A tube rail runs round the top of our carrier on four posts, and loads are lashed to it. We need the foot under each post, 800 a year.

It sits on a pad welded to the frame, 70 x 120 mm with 12 mm corner radii. From the pad's middle, four M5 threads lie at x ±20, y 12 and 42. The post is a 32 mm tube, welded on at x 0, y -30. The rail's centre is 282 mm above the foot's top.

The worst lashing load is 200 kg on a 15 degree ramp, 508 N shared by four posts. Treat each post as free at the top. The rail is welded up as one piece, so its four feet will never land exactly. It is powder coated afterwards, and the closed post must be able to breathe during welding.

Each post takes 508 / 4 = 127 N at 282 mm, which is 36 N m at the foot. The plate bends most across the first row of screws, where two holes leave 57 of its 70 mm. With 5 mm of S235 that is 36,000 / 237 = 152 MPa, so it holds without yielding.

The outline copies the pad, 70 x 120 mm with 12 mm radii, so no edge stands out. It is cut flat by laser.

The screw holes are 6.5 mm for M5. The extra room takes up the scatter of a welded rail on a welded frame. A 6 mm hole under the middle of the post lets hot air out while the post is welded on.

The part in OpenSCAD (millimetres):

```openscad
// Rail foot.

$fn = 96;

WIDE_5 = 6.5;  // M5 clearance hole that takes up the scatter of bends and welds
POST_Y = 495;
WELD_VENT = 6;
FOOT_W = 70;
FOOT_L = 120;
FOOT_R = 12;
FOOT_Y = 525;
FOOT_T = 5;
FOOT_HOLES = [for (x = [-20, 20], y = [12, 42]) [x, y]];

module rounded_rectangle(w, l, r) {
    offset(r = r)
        square([w - 2 * r, l - 2 * r], center = true);
}

module foot() {
    linear_extrude(height = FOOT_T)
        difference() {
            rounded_rectangle(FOOT_W, FOOT_L, FOOT_R);
            for (p = FOOT_HOLES)
                translate(p)
                    circle(d = WIDE_5);
            translate([0, POST_Y - FOOT_Y])
                circle(d = WELD_VENT);
        }
}

foot();
```
